- Raises a pillow block bearing off a steel floor plate. Two such bearings carry the foot of an air cylinder.
- Datum: the floor plate's top, under the bearing's centre.
- The shaft's centre must stand 72.9 mm up; the block itself measures 42.9 mm from foot to centre.
- The block's foot is 165 x 48 mm, with two slots for M14 screws, 121 mm apart. The floor plate has M14 threads at the same pitch.
- Room: the floor plate ends 26 mm to one side of the centre and 93 mm toward one end.
- With the deck level, each bearing presses down with up to 5.4 kN and pushes lengthwise with up to 2.7 kN.
- 120 are needed a year, for dry indoor use.

72.9 less 42.9 leaves 30 mm to fill, and bright flat bar is sold in that thickness with faces good enough to bolt on. So the piece is S355 bar, 50 x 30 mm, sawn to 185 mm and drilled. No face needs milling.

The bar is 2 mm wider than the block's foot and 20 mm longer, so the foot is supported everywhere and the bar still ends inside the floor plate's straight edges. Two plain 15.5 mm holes, 121 mm apart, let the block's own M14 screws pass into the floor plate and clamp the stack. Side adjustment stays in the block's slots.

The load presses on the foot's area with less than 1 MPa, so strength decides nothing here.

CAD program (CadQuery, mm):

```python
"""Packer."""

import cadquery as cq

PILLOW_PITCH = 121
PACKER_L = 185
PACKER_W = 50
PACKER_H = 30
CLEARANCE = {5: 5.5, 6: 6.6, 8: 9, 10: 11, 12: 13.5, 14: 15.5, 16: 17.5, 20: 22}

PACKER_HOLES = [(0, s * PILLOW_PITCH / 2) for s in (1, -1)]

packer = (
    cq.Workplane("XY")
    .box(PACKER_W, PACKER_L, PACKER_H, centered=(True, True, False))
    .faces(">Z")
    .workplane(origin=(0, 0, PACKER_H))
    .pushPoints(PACKER_HOLES)
    .hole(CLEARANCE[14])
)

result = packer
```
